Design the fixed first link of a six-axis kitchen arm that hangs upside down from a carriage. It houses the first joint's drive and the arm's connections. Heights count from the mounting face, along the joint's axis.

- Carriage: four M10 threads on a 156 mm square; two 8 mm dowels 86 mm from the axis on one side, 104 mm apart.
- Gear and motor share a flange 112 mm across, with twelve M4 screws on a 104 mm circle. Its rear face sits at 121 mm; the 92 mm motor reaches down to 63 mm. Both go in from the joint's side.
- The next link turns above 168 mm, ±170°. An M6 screw head under it, 67 mm from the axis, needs a fixed stop. The joint's zero is found by a 4 mm wide key across two notches, one in each link, 73 to 91 mm from the axis on the side away from the rear.
- Cables enter through a 148 mm round plate in the mounting face, held by six M4 screws on a 138 mm circle. Hands need access to plugs from the rear, and to a battery from the side.
- Loads: 250 Nm tilt at the second joint's peak torque, 213 Nm torque, 340 N hanging.
- Sealed against grease and steam. 100 a year.

This is a hollow housing with openings on four sides. Milled from solid it would start as some 16 kg of aluminium; at 100 a year a sand casting with one core is the better way. A356 with walls of about 6 mm is treated to T6, so that the threads hold.

A 190 mm square flange, 14 mm thick, takes the M10 screws outside the round body. A deck inside carries the drive: one bore centres gear and motor, and one ring of M4 screws clamps both. These fits are machined square to the mounting face.

At the rear the body widens into a box 120 mm wide, with an 84 x 96 mm window for a hand and the plugs. A 54 x 72 mm window at the side serves the battery. The lower mouth is 128 mm wide and recessed 7 mm for its plate.

The upper well's floor lies at 134 mm, because of the flat for the side cover. This lies 73 mm from the axis and ends at 128 mm, while the well reaches out to 75 mm. With its floor at 128 mm too, the flat would break into the well and leave a slit 2 mm wide and 34 mm long, through which grease and water would run in beside the gear. The higher floor leaves 6 mm of metal there.

A rib about 10 mm wide in the upper well meets the turning screw head roughly 1.5° past either end of the range.

The model, in CadQuery:

```python
"""Base."""

import math
import cadquery as cq

STOCK, DRAFT, LEAD_IN = 2, 1.2, 0.5
FIT = 0.04
NOTCH_WIDTH = 4
NOTCH_DEPTH = 1.5
NOTCH = (73, 91)
PROUD = 3
BASE_SIDE, BASE_FLANGE, BASE_CORNER, BASE_D, BASE_WALL = 190, 14, 14, 168, 6
BASE_BOLTS = [(x, y) for x in (-78, 78) for y in (-78, 78)]  # 190 mm arm base, four M10
BASE_DOWELS, SPOT_FACE = [(86, -52), (86, 52)], 18.5
BOX_X, BOX_WIDTH, BOX_HEIGHT = -98, 120, 149
NECK_RIB, NECK_RIB_X = 26, -90  # from the connector box to the shoulder: its width, and its face
REAR_COVER, REAR_WINDOW, REAR_Z = (112, 132), (84, 96), 80
SIDE_COVER, SIDE_WINDOW, SIDE_Y, SIDE_Z = (78, 100), (54, 72), 73, 77
FLAT_EDGE = 6
WINDOW_CORNER = 11
BASE_MOUTH = 128
PLATE_D = 148
PLATE_SINK = 7
PLATE_CIRCLE = 138
PLATE_SCREWS = 6
J1_SEAT, WELL_FLOOR, BASE_CEILING, DECK = 140, 134, 116, 16  # the well's floor stays 6 above the side cover's flat
J1_STOP_R, J1_STOP_WIDTH = 67, 10  # a screw head under the shoulder meets a rib of the base, 1.5 degrees past each end of J1's range
J1_FACE = 170
GEAR_D, GEAR_CIRCLE, GEAR_COUNT, GEAR_LENGTH, GEAR_LIP = 112, 104, 12, 43, 14
MOTOR_LIP, MOTOR_CAN = 6, 92
CASE_SCREW = 30
M4, M4_PITCH = 4, 0.7
M10_CLEAR = 11
CENTRE = [(0, 0)]
SLOPE = math.tan(math.radians(DRAFT))

XY = cq.Plane.XY()
REAR_FACE = cq.Plane(origin=(BOX_X, 0, REAR_Z), xDir=(0, -1, 0), normal=(-1, 0, 0))
SIDE_FACE = cq.Plane(origin=(0, SIDE_Y, SIDE_Z), xDir=(-1, 0, 0), normal=(0, 1, 0))


def circle_of(d, count, start=0):
    return [(d / 2 * math.cos(a), d / 2 * math.sin(a)) for a in (math.radians(start + 360 * k / count) for k in range(count))]


def corners(size, edge):
    return [(x * (size[0] / 2 - edge), y * (size[1] / 2 - edge)) for x in (-1, 1) for y in (-1, 1)]


def turn(outline):
    """Revolves an outline of (diameter, z) about the Z axis."""
    points = [(d / 2, z) for d, z in outline]
    return cq.Workplane("XZ").polyline(points).close().revolve(360, (0, 0), (0, 1))


def boss(on, d, z0, z1, at=CENTRE):
    return cq.Workplane(on).workplane(offset=z0).pushPoints(at).circle(d / 2).extrude(z1 - z0)


def tapped(on, mouth, end, at):
    """A blind M4 thread, with the core hole that the tap needs beyond it."""
    core = round(M4 - M4_PITCH, 1)
    return boss(on, M4, mouth, end, at).union(boss(on, core, mouth, end - 3 * M4_PITCH, at))


def oblong(width, height, r):
    return cq.Sketch().rect(width, height).vertices().fillet(r)


def rib(width, height, r, x, z, length, taper=0):
    return cq.Workplane("XY", origin=(x, 0, z)).placeSketch(oblong(width, height, r)).extrude(length, taper=taper)


def base_outside():
    top = J1_FACE - PROUD + STOCK
    well = BASE_D - 3 * BASE_WALL
    return (
        rib(BASE_SIDE, BASE_SIDE, BASE_CORNER, 0, -STOCK, BASE_FLANGE + STOCK, DRAFT)
        .union(turn([(0, 0), (BASE_D + 2, 0), (BASE_D + 2 - 2 * SLOPE * top, top), (0, top)]))
        .union(rib(70, BOX_WIDTH + 2, 6, BOX_X - 2 * STOCK + 35, -STOCK, BOX_HEIGHT + STOCK, DRAFT))
        .union(rib(12, NECK_RIB, 3, NECK_RIB_X + 6, BOX_HEIGHT - 1, top + 1 - BOX_HEIGHT, DRAFT))
        .cut(turn([(0, top), (well + 2, top), (well, WELL_FLOOR), (GEAR_D + 14, WELL_FLOOR), (GEAR_D + 12, J1_SEAT), (0, J1_SEAT)]))
        .union(rib(22, J1_STOP_WIDTH + 1.25, 3, -J1_STOP_R - 3, WELL_FLOOR - 1, top + 1 - WELL_FLOOR, DRAFT))
    )


def base_room():
    deck = J1_FACE - GEAR_LENGTH - MOTOR_LIP
    room_d = BASE_D - 2 * BASE_WALL
    beyond_side = cq.Workplane("XY", origin=(0, SIDE_Y - 8, 0)).box(400, 100, 400, centered=(True, False, True))
    return (
        rib(60, BOX_WIDTH - 2 * BASE_WALL - 4, 6, BOX_X + 7 + 30, BASE_FLANGE, BOX_HEIGHT - BASE_FLANGE - BASE_WALL - 1)
        .cut(boss(XY, BASE_D - 6, BASE_CEILING, BOX_HEIGHT))
        .cut(boss(REAR_FACE, 15, 0, -13, corners(REAR_COVER, FLAT_EDGE)))
        .union(turn([(0, BASE_FLANGE), (room_d, BASE_FLANGE), (room_d - 4, BASE_CEILING), (0, BASE_CEILING)]))
        .cut(boss(XY, GEAR_D + 8, deck - DECK, BASE_CEILING))
        .cut(beyond_side)
        .cut(boss(SIDE_FACE, 14, 0, -13, corners(SIDE_COVER, FLAT_EDGE)))
    )


def drive_seat():
    """The pilot of a coaxial reducer and its motor, the way for the can, and the threads."""
    shelf = J1_FACE - GEAR_LENGTH - MOTOR_LIP  # where the motor's flange bears
    seat_top = J1_FACE - GEAR_LENGTH + GEAR_LIP  # the front of the reducer's flange
    d = GEAR_D + FIT
    pilot = turn([(0, J1_SEAT + LEAD_IN), (d + 4 * LEAD_IN, J1_SEAT + LEAD_IN), (d, J1_SEAT - LEAD_IN), (d, shelf), (0, shelf)])
    case_holes = circle_of(GEAR_CIRCLE, GEAR_COUNT, 180 / GEAR_COUNT)
    return (
        pilot
        .union(boss(XY, MOTOR_CAN + 1, shelf, shelf - DECK - 2))
        .union(tapped(XY, shelf, seat_top - CASE_SCREW - 2 * M4_PITCH, case_holes))
    )


def window(on, size, depth):
    return cq.Workplane(on).workplane(offset=1).placeSketch(oblong(*size, WINDOW_CORNER)).extrude(-depth - 1)


def make_base():
    top = J1_FACE - PROUD
    near, far = NOTCH
    limits = cq.Workplane("XY", origin=(BOX_X, 0, 0)).box(BASE_SIDE - BOX_X, 2 * BASE_SIDE, top, centered=(False, True, False))
    notch = rib(far - near, NOTCH_WIDTH, 1.6, (near + far) / 2, top, -NOTCH_DEPTH)
    side_flat = cq.Workplane(SIDE_FACE).placeSketch(oblong(SIDE_COVER[0] + 30, SIDE_COVER[1] + 2, WINDOW_CORNER)).extrude(20)
    return (
        base_outside()
        .cut(base_room())
        .intersect(limits)
        .cut(drive_seat())
        .cut(notch)
        .cut(boss(XY, PLATE_D + 1, 0, PLATE_SINK))
        .cut(boss(XY, BASE_MOUTH, 0, BASE_FLANGE + 1))
        .cut(boss(XY, 4, 0, BASE_FLANGE + 1, circle_of(PLATE_CIRCLE, PLATE_SCREWS)))
        .cut(boss(XY, M10_CLEAR, 0, BASE_FLANGE, BASE_BOLTS))
        .cut(boss(XY, SPOT_FACE, BASE_FLANGE - 1, BASE_FLANGE + 1, BASE_BOLTS))
        .cut(boss(XY, 8.02, 0, BASE_FLANGE, BASE_DOWELS))
        .cut(side_flat)
        .cut(window(SIDE_FACE, SIDE_WINDOW, 10))
        .cut(tapped(SIDE_FACE, 0, -8, corners(SIDE_COVER, FLAT_EDGE)))
        .cut(window(REAR_FACE, REAR_WINDOW, 9))
        .cut(tapped(REAR_FACE, 0, -8, corners(REAR_COVER, FLAT_EDGE)))
    )


result = make_base()
```
